- This is the right rear corner upright of a wheeled cart that carries a vacuum chamber. Heights are from the floor.
- It starts at 86 mm, on the plate of a castor. At the top it turns the corner into a 38 mm square rail that runs left, with its upper face at 1,049 mm. No tube end may stay open there.
- 38 mm square sills meet it at 86 to 124 mm, from the left and from the front. A rail meets it from the front at 288 to 326 mm, and two deck members at 719 to 757 mm.
- Panels close flush outside; two tabs for the rear one meet its left face.
- Weight: cart, chamber, trap and parts are estimated at 190 kg. Allow half on this corner, 930 N.
- Rolling: allow a 200 N push on the top rail, shared with the other rear post.
- Indoor use; 25 a year.

One straight tube from castor to top rail keeps the corner free of joints in its length.

I choose S235 tube, 38 × 38 × 2.5 mm, the size of the sills that meet it, so the outer faces are flush for the panels. It is sawn, welded and powder coated with the cart's frame.

The lower end is square. The upper end is cut at 45° to match the rail, which closes both tubes without a cap. The outer side is the long one, 963 mm, and the inner side is 925 mm.

The weight gives 930 / 343 mm² = 2.7 MPa. For the push, the free length counts from the deck at 757 mm to the rail's axis at 1,030 mm. That is 100 N × 273 mm / 3,700 mm³ = 7 MPa. Both are small for S235.

The members that meet it are welded on, so it has no holes.

The model, in OpenSCAD:

```openscad
// Cart rear post.

$fn = 96;

TUBE = 38;
TUBE_R = 4;
TUBE_WALL = 2.5;
BASE_Z = 86;
BACK_Z = 1049;
HALF = TUBE / 2;
CORNER_MITRE = 45;

CART_POST_L = BACK_Z - BASE_Z - HALF;

module rounded_rectangle(wide, high, r) {
    offset(r = r)
        square([wide - 2 * r, high - 2 * r], center = true);
}

module tube_section(wide, high) {
    difference() {
        rounded_rectangle(wide, high, TUBE_R);
        rounded_rectangle(wide - 2 * TUBE_WALL, high - 2 * TUBE_WALL, TUBE_R - TUBE_WALL);
    }
}

// Tube along x, centred on its length; start and end are mitre angles
module frame_tube(length, wide = TUBE, high = TUBE, start = 0, end = 0) {
    start_run = wide * tan(start);
    end_run = wide * tan(end);

    intersection() {
        rotate([90, 0, 90])
            linear_extrude(height = length + 2 * wide, center = true)
                tube_section(wide, high);

        // Side view of the mitred ends
        linear_extrude(height = 2 * high, center = true)
            polygon([
                [-length / 2 + start_run, -wide],
                [length / 2 - end_run, -wide],
                [length / 2 + end_run, wide],
                [-length / 2 - start_run, wide]
            ]);
    }
}

frame_tube(CART_POST_L, end = CORNER_MITRE);
```
